This part closes the welded base of a 115 kg driving robot and carries its deck and arm cabinet. Datum: the base's middle, x rearward, y across.

- Welded onto two 4 mm walls centred on y ±128, with 24 mm tabs at x −170, 0 and 170, and onto cross plates outside them at x −211, 67.5 and 217. Two 4 mm bulkheads centred on x ±341 enter it with 24 mm tabs at y ±60.
- Deck: M4 screws at x −352, −216, −60, 140, y ±120, and x −216, −63, y ±240.
- Cabinet: M5 screws at x 198, 352, y ±70, ±165; 160 N m tips it rearward.
- M8 lifting eyes: x −250, 150, y ±138.
- Inserted from above after welding: ballast 168 x 224 at x −242; units within x −122 to 168, y ±112; one 104 x 80 unit at x 124, y ±192.
- Wheels at x 0, y ±222 to ±268, rise 4 mm past its underside.
- Room: x ±372, y ±254, inside covers with 49 mm corner radii.
- Indoors; 50 a year.

The part must hold threads, locate the walls and still let everything in from above. One laser-cut plate of 6 mm S235 does all three, and welds to the steel walls.

Eleven windows leave a grid of bars. The ballast's window is 176 x 228, the units' is 310 x 228, and the side bays have 110 x 92. Between the middle and side openings, a 32 mm strip stays over each long wall.

The slots are 0.3 mm larger than the tabs, so the plate places the walls for welding. A 96 mm notch on each side clears the rising wheel.

The threads are tapped through the plate. A tipping moment of 160 N m over screw rows 154 mm apart pulls each of four M5 screws with 160 / 0.154 / 4 = 260 N, which 6 mm of steel thread bears easily.

The outline is 740 x 504. Its 25 mm corners stay about 2 mm inside the covers.

The part in build123d (millimetres):

```python
"""Top frame."""

from build123d import *

ARM_X = 275  # middle of the arm cabinet, behind the drive axle
WIDTH = 560
SKIN = 3
WALL_T = 4
TOP_T = 6
WALL_Y = 130
BULKHEAD_X = 343
TAB_L = 24
TAB_PLAY = 0.3
WALL_TABS = (-170, 0, 170)
BULKHEAD_TABS = (-60, 60)
BAY_X = 124
BAY_Y = 192
TOP_SIZE, TOP_R, TOP_NOTCH = (740, 504), 25, (96, 146)  # the notch over a wheel: length, inner edge
TOP_WINDOWS = [(-244, 0, 176, 228), (31, 0, 310, 228), (281, 0, 102, 228),
               (-281, BAY_Y, 102, 92), (-140, BAY_Y, 124, 92), (BAY_X, BAY_Y, 110, 92), (281, BAY_Y, 102, 92)]  # mirrored to both sides
DECK_M, DECK_SCREWS = 4, [(x, y) for x in (-352, -216, -60, 140) for y in (-120, 120)] + [(x, y) for x in (-216, -63) for y in (-240, 240)]
LIFT_M, LIFT_POINTS = 8, [(x, y) for x in (-250, 150) for y in (-138, 138)]  # plugged threads for DIN 580 eye bolts, just outside the long walls
INSIDE_Y = WIDTH / 2 - SKIN
CABINET_M = 5
CABINET_SCREWS = [(x, y) for x in (-77, 77) for y in (-165, -70, 70, 165)]
DOWN = (Align.CENTER, Align.CENTER, Align.MAX)


def drill(places, d, depth):
    with Locations(*places):
        Cylinder(d / 2, depth, align=DOWN, mode=Mode.SUBTRACT)


SIDES = (-1, 1)


def slots(places, length, width):
    """Slots for tabs of that section."""
    with Locations(*places):
        Rectangle(length + TAB_PLAY, width + TAB_PLAY, mode=Mode.SUBTRACT)


def upright_slots():
    """Where the long walls and the bulkheads enter the top frame."""
    slots([(x, s * (WALL_Y - WALL_T / 2)) for x in WALL_TABS for s in SIDES], TAB_L, WALL_T)
    slots([(s * (BULKHEAD_X - WALL_T / 2), y) for y in BULKHEAD_TABS for s in SIDES], WALL_T, TAB_L)


with BuildPart() as part:
    with BuildSketch():
        RectangleRounded(*TOP_SIZE, TOP_R)
        for x, y, length, width in TOP_WINDOWS:
            with Locations(*sorted({(x, s * y) for s in SIDES})):
                RectangleRounded(length, width, 6, mode=Mode.SUBTRACT)
        with Locations(*[(0, s * INSIDE_Y) for s in SIDES]):
            RectangleRounded(TOP_NOTCH[0], 2 * (INSIDE_Y - TOP_NOTCH[1]), 6, mode=Mode.SUBTRACT)
        upright_slots()
    extrude(amount=TOP_T)
    drill([Pos(x, y, TOP_T) for x, y in DECK_SCREWS], DECK_M, TOP_T)
    drill([Pos(ARM_X + x, y, TOP_T) for x, y in CABINET_SCREWS], CABINET_M, TOP_T)
    drill([Pos(x, y, TOP_T) for x, y in LIFT_POINTS], LIFT_M, TOP_T)

result = part.part
```
